Fingers and loose leads must be kept out of the gear mesh that turns a rover's arm. Taking the pinion's axis and the top of the base plate as datum, the pinion is 38 mm across its teeth and stands from 36 to 61 mm up; it meets a gear 140 mm across, whose axis is at x = −85 and whose teeth stand from 49 to 65 mm up, under a turning disc at 65 mm. Below the gear, on the same axis, stands a bearing housing 120 mm across and 43 mm high. The motor's case fills x = ±23, y = −50 to 25, up to 34 mm, and the plate has M4 threads at x = ±6, y = 43. The guard also carries a flat position switch, 14 × 8 × 3 mm, centred at x = 0, y = 32 with its top at 63.5 mm, facing a magnet in the disc. One is made a year, for outdoor use.

Nothing loads this piece, but it has to reach over a motor, wrap a gear and hold a switch. Printed in PA12 powder it is one part without tooling; in sheet it would be several bent pieces.

The hood runs 2 mm clear of the pinion's teeth with a 3 mm wall, and a 1.5 mm lid closes it 1 mm above the pinion. Towards the large gear it is cut away on a 72 mm radius, again 2 mm clear, so the gear itself closes the opening at the height of its teeth. Below them the same cut would leave the hood open, from 36 to 49 mm up and 30 mm wide, and a fingertip or a lead could reach the mesh from beneath. The hood's ring therefore goes on round the pinion there, from 36 to 47 mm up, cut away only on a 62 mm radius about the gear's axis: that clears gear and bearing housing by 2 mm each, and leaves a wall of at least 2 mm. The hood's top is at 63.5 mm, which leaves only 1.5 mm under the disc.

The motor's case blocks the way straight down. A post 22 mm wide therefore goes down behind it, 1 mm clear, to a foot 5 mm thick with two 4.5 mm holes. The switch lies in a recess 3 mm deep on top of that post, flush with the lid and open to the rear for its lead.

CAD program (build123d, mm):

```python
"""Pinion guard. About the pinion's axis, standing on z = 0."""

from build123d import *

Z = Vector(0, 0, 1)
CLEAR = {3: 3.4, 4: 4.5, 5: 5.5, 6: 6.6, 8: 9}  # clearance holes for metric screws, by thread size
SWITCH = (14, 8, 3)
TRAY_Z = 500
TUBE = 25
DECK_Z = TRAY_Z + TUBE
SHIM = (TUBE, 16, 1)
SEAT_Z = DECK_Z + SHIM[2]
TURRET_TOP = 605
TURRET_THICK = 6
BASE_THICK = 8
BASE_TOP = SEAT_Z + BASE_THICK
GEAR_MODULE = 2
GEAR_TEETH = 68
PINION_TEETH = 17
GEAR_FACE = 16
HOUSING_D = 120  # the bearing housing under the large gear
PINION_X = GEAR_MODULE * (GEAR_TEETH + PINION_TEETH) / 2
DISC_Z = TURRET_TOP - TURRET_THICK
SLEW_CASE = ((-23, 23), (-50, 25), (0, 34))
PINION_Z = BASE_TOP + SLEW_CASE[2][1] + 2
GUARD_GAP, GUARD_WALL, GUARD_LID, GUARD_Z, GUARD_FOOT = 2, 3, 1.5, (PINION_Z, DISC_Z - 1.5), 5  # the hood round and above the pinion, cut away towards the large gear
GUARD_WIDTH, GUARD_POST, GUARD_TOE, GUARD_SCREWS = 22, (26, 36), 49, ((-6, 43), (6, 43))
CUT = Mode.SUBTRACT
BASE = (Align.CENTER, Align.CENTER, Align.MIN)


def block(x, y, z, mode=Mode.ADD):
    """A box between two values on each axis."""
    with Locations((min(x), min(y), min(z))):
        Box(abs(x[1] - x[0]), abs(y[1] - y[0]), abs(z[1] - z[0]), align=Align.MIN, mode=mode)


def about(size):
    return -size / 2, size / 2


def rod(d, at, along, length, mode=Mode.ADD):
    with Locations(Plane(at, z_dir=along)):
        Cylinder(d / 2, length, align=BASE, mode=mode)


inside, (low, high) = GEAR_MODULE * (PINION_TEETH + 2) / 2 + GUARD_GAP, (z - BASE_TOP for z in GUARD_Z)
with BuildPart() as guard:
    with BuildSketch(Plane.XY.offset(low)):
        Circle(inside + GUARD_WALL)
        Rectangle(GUARD_WIDTH, GUARD_POST[1], align=(Align.CENTER, Align.MIN))
        with Locations((-PINION_X, 0)):
            Circle(HOUSING_D / 2 + GUARD_GAP, mode=CUT)
    extrude(amount=high - low)
    # room for the large gear, from the top down; under its teeth the ring goes on round the pinion
    rod(GEAR_MODULE * (GEAR_TEETH + 2) + 2 * GUARD_GAP, (-PINION_X, 0, high), -Z, high - (DISC_Z - GEAR_FACE - GUARD_GAP - BASE_TOP), CUT)
    rod(2 * inside, (0, 0, low), Z, high - low - GUARD_LID, CUT)
    block(about(GUARD_WIDTH), GUARD_POST, (0, low))
    block(about(GUARD_WIDTH), (GUARD_POST[1], GUARD_TOE), (0, GUARD_FOOT))
    block(about(SWITCH[0] + 0.5), (GUARD_POST[1] - SWITCH[1] - 0.25, GUARD_TOE), (high - SWITCH[2], high), CUT)
    for x, y in GUARD_SCREWS:
        rod(CLEAR[4], (x, y, 0), Z, GUARD_FOOT, CUT)

result = guard.part
```
